A long recess in the roof of a small drone needs a lid that completes the body's smooth back. Take y = 0 at the front one of two 1.9 mm holes in the recess floor, y toward the tail, and z = 0 on that floor; the second hole is at y = 55. The recess starts at y = -7.8, with front corners of 4.15 mm radius, and is 35.7 mm wide at y = -3.3, 29.0 at y = 14, 26.9 at y = 40, and 25.3 from y = 72 to its open rear end at y = 77.6. Its bottom corner has a 0.6 mm radius. The body's ridge line stands 7.1 mm over the floor in front, 7.6 at most and 4 at y = 89, where the lid should end. Its last 11.4 mm stand out over the battery, whose top passes 0.4 mm under the floor's level as it slides out to the rear. A satellite receiver looks up through it at y = 68. It carries only the grip of a hand, and its outside must show no fixings. Yearly need: 100,000.

The receiver rules out metal, and the body's curved back suits a moulding, so the lid is ABS. It follows the ridge with a 1.0 mm crown and 1.1 mm sides, which is enough for a hand's grip because the curve stiffens it.

Near the floor it keeps 0.17 to 0.19 mm from the recess's sides. The lower outer edge is broken by 0.3 mm; a sharp edge would ride up on the recess's rounded corner and leave the lid standing proud.

To keep the outside clean, two 3.6 mm bosses reach down to the floor over its holes, and 1.7 mm screws come up from inside the body. Their 1.35 mm pilot holes stop short of the crown. The side and end walls are drafted 1 degree, the bosses 0.7 and their pilot holes about 0.6, and nothing undercuts, so the mould simply opens up and down.

CAD program (build123d, mm):

```python
"""Spine cover. Drawn in the body's place: the front hole is at y = -20, and the recess's floor at z = 52."""

import functools
import math
from build123d import *

DRAFT = 1.0
SHELL_DRAFT = 1.5
COVE = 0.6
SHELL_WALL = 1.25
WALL = 1.1
PILOT_D = 1.35
BOSS_D = 3.6
TAIL_Y = 69
SHOULDER_Z = 44
CROWN = [(-94, 23.6, 50.4, 4.5, 2.2, 4.5), (-86, 25.4, 51.7, 3.7, 1.9, 6.5), (-76, 27.3, 53.3, 3.3, 1.5, 10),
         (-62, 28.6, 55.5, 2.9, 1.0, 15), (-46, 29.4, 57.7, 2.6, 0.4, 20), (-33, 29.7, 58.8, 2.5, 0, 22),
         (-24, 29.0, 59.3, 2.5, 0, 22), (-14, 25.6, 59.6, 2.5, 0, 22), (-2, 22.8, 59.6, 2.5, 0, 22),
         (12, 21.2, 59.4, 2.4, 0, 22), (32, 20.2, 58.7, 2.2, 0, 22), (56, 19.8, 57.0, 1.8, 0, 22),
         (71, 19.8, 55.9, 2.1, 0, 22)]
VALLEY_WIDTH = 6
SPINE = [(9, -27.6, 60), (18.6, -27.0, 4), (14.0, -6, 80), (13.3, 20, 200), (12.5, 52, 0), (12.5, TAIL_Y, 1.5)]
SPINE_Z = 52
SPINE_WALL = 1
SPINE_EDGE = 0.3
SPINE_SCREWS = [(0, -20), (0, 35)]
KEEL_Z = 7


def lean(degrees):
    return math.tan(math.radians(degrees))


def between(rows, x):
    """A table's row at x, on smooth curves that never overshoot."""
    rates = [[(v - u) / (b[0] - a[0]) for u, v in zip(a, b)] for a, b in zip(rows, rows[1:])]
    slopes = [rates[0], *([2 * p * q / (p + q) if p * q > 0 else 0 for p, q in zip(a, b)]
                          for a, b in zip(rates, rates[1:])), rates[-1]]
    k = min(max(sum(row[0] <= x for row in rows) - 1, 0), len(rows) - 2)
    h = rows[k + 1][0] - rows[k][0]
    t = (x - rows[k][0]) / h
    return [(1 + 2 * t) * (1 - t) ** 2 * a + t * (1 - t) ** 2 * h * p + t * t * (3 - 2 * t) * b + t * t * (t - 1) * h * q
            for a, b, p, q in zip(rows[k], rows[k + 1], slopes[k], slopes[k + 1])][1:]


def steps(first, last, count):
    return [first + (last - first) * k / count for k in range(count + 1)]


def both_sides(half):
    return [*half, *((-x, y, r) for x, y, r in reversed(half))]


def oblong(x0, x1, y0, y1, radius=0):
    return [(x1, y0, radius), (x1, y1, radius), (x0, y1, radius), (x0, y0, radius)]


def outline(corners, grow=0):
    """The closed outline through corners (x, y, radius), anticlockwise, grown outward."""
    arcs = []
    for before, (x, y, radius), after in zip([corners[-1], *corners], corners, [*corners[1:], corners[0]]):
        come, go = Vector(x - before[0], y - before[1]).normalized(), Vector(after[0] - x, after[1] - y).normalized()
        turn = math.atan2(come.cross(go).Z, come.dot(go))
        corner = Vector(x, y) + Vector(come.Y + go.Y, -come.X - go.X) * (grow / (1 + come.dot(go)))
        radius = radius and max(radius + grow * math.copysign(1, turn), 0.2)
        reach, sag = radius * math.tan(abs(turn) / 2), radius / math.cos(turn / 2) - radius
        arcs.append((corner - come * reach, radius and corner + (go - come).normalized() * sag, corner + go * reach))
    edges = []
    for (start, middle, end), following in zip(arcs, [*arcs[1:], arcs[0]]):
        edges += [Edge.make_three_point_arc(start, middle, end)] if middle else []
        edges.append(Edge.make_line(end, following[0]))
    return Wire(edges)


def prism(corners, z0, z1, draft=0, grow=0, on=Plane.XY):
    """An outline at z0, drawn out to z1; a positive draft narrows it on the way."""
    start = Pos(Z=z0) * outline(corners, grow)
    if not draft:
        return on.location * Solid.extrude(Face(start), (0, 0, z1 - z0))
    end = Pos(Z=z1) * outline(corners, grow - abs(z1 - z0) * lean(draft))
    return on.location * Solid.make_loft([start, end], ruled=True)


def turned(profile, x=0, y=0):
    """A profile (radius, z) turned about an upright axis."""
    return Pos(x, y) * Solid.revolve(Face(Wire.make_polygon([(r, 0, z) for r, z in profile])), 360, Axis.Z)


def boss(x, y, tip, root, deep, outside=BOSS_D, pilot=PILOT_D):
    """A screw boss with its cored pilot hole and lead-in."""
    way = math.copysign(1, root - tip)
    return turned([(pilot / 2 + 0.2, tip), (outside / 2, tip), (outside / 2 + abs(root - tip) * lean(0.7), root), (0, root),
                   (0, tip + way * deep), (pilot / 2 - 0.03, tip + way * deep), (pilot / 2 + 0.03, tip + way * 0.25)], x, y)


def dome(half, high, fullness, valley=0, valley_x=0):
    """Points (x, rise) at even steps over one side of a section, from its edge to its middle."""
    fine = []
    for turn in steps(0, math.pi / 2, 300):
        rise = math.sin(turn) ** (2 / fullness)
        x = (half - lean(SHELL_DRAFT) * high * rise) * max(math.cos(turn), 0) ** (2 / fullness)
        dip = sum(math.exp(-((x + s * valley_x) / VALLEY_WIDTH) ** 2) for s in (-1, 1))
        fine.append(Vector(x, rise * (high - valley * dip)))
    run = [0]
    for a, b in zip(fine, fine[1:]):
        run.append(run[-1] + (b - a).length)
    points = [fine[0]]
    for goal in steps(0, run[-1], 16)[1:-1]:
        k = sum(s <= goal for s in run) - 1
        points.append(fine[k] + (fine[k + 1] - fine[k]) * ((goal - run[k]) / (run[k + 1] - run[k])))
    return [*points, Vector(0, fine[-1].Y)], run[-1] / 16


def hull_section(y, half, base, peak, skirt, *shape):
    """A section of the hull: a dome from base to peak, and drafted sides from base to skirt."""
    way = math.copysign(1, peak - base)
    side, step = dome(half, abs(peak - base), *shape)
    points = [Vector(s * p.X, y, base + way * p.Y) for s, part in ((1, side), (-1, side[-2::-1])) for p in part]
    ends = [Vector(-lean(SHELL_DRAFT), 0, s * way).normalized() * step for s in (1, -1)]
    arch = Edge.make_spline(points, ends, parameters=list(range(len(points))), scale=False)
    foot = half + abs(skirt - base) * lean(SHELL_DRAFT)
    rest = [points[-1], Vector(-foot, y, skirt), Vector(foot, y, skirt), points[0]]
    return Wire([arch, *(Edge.make_line(a, b) for a, b in zip(rest, rest[1:]))])


def inset(rows, x, column, wall):
    """How far a column of a table moves for a wall that is measured square to the slope."""
    return wall * math.hypot(1, between(rows, x + 0.5)[column] - between(rows, x - 0.5)[column])


STATIONS = steps(CROWN[0][0], CROWN[-1][0], 33)


@functools.cache
def crown_hull(wall=0, skin=()):
    """The outside, or the inside behind an even wall or behind a table of walls."""
    sections = []
    for y in STATIONS:
        (half, top, *shape), (flank, roof) = between(CROWN, y), between(skin, y) if skin else (wall, wall)
        sections.append(hull_section(y, half - inset(CROWN, y, 0, flank), SHOULDER_Z - wall / 4,
                                     top - inset(CROWN, y, 1, roof), KEEL_Z + 2 - flank, *shape))
    return Solid.make_loft(sections)


@functools.cache
def spine_skin():
    with BuildPart() as skin:
        add(crown_hull())
        add(prism(both_sides(SPINE), SPINE_Z - 1, 62, DRAFT), mode=Mode.INTERSECT)
    return skin.solid()


@functools.cache
def spine_room():
    with BuildPart() as room:
        add(crown_hull(SPINE_WALL))
        plan = both_sides([*SPINE[:-1], (*SPINE[-1][:2], WALL + 2 * COVE)])
        add(prism(plan, SPINE_Z - 2, 62, DRAFT, grow=-WALL), mode=Mode.INTERSECT)
        fillet(room.faces().sort_by(Axis.Z)[-1].edges(), COVE)
        # The rim's outer edge is broken, to clear the rounded corner of the recess
        rim = prism(both_sides(SPINE), SPINE_Z, SPINE_Z + 2 * SPINE_EDGE, -45, grow=-SPINE_EDGE)
        add(prism(oblong(-80, 80, -90, 130), 0, SPINE_Z + 1.5 * SPINE_EDGE).cut(rim))
        # Screw bosses, cored up to the wall
        add([boss(x, y, SPINE_Z, 61, between(CROWN, y)[1] - SPINE_Z - SHELL_WALL) for x, y in SPINE_SCREWS], mode=Mode.SUBTRACT)
    return room.solid()


with BuildPart() as cover:
    add(spine_skin())
    add(spine_room(), mode=Mode.SUBTRACT)

result = cover.part
```
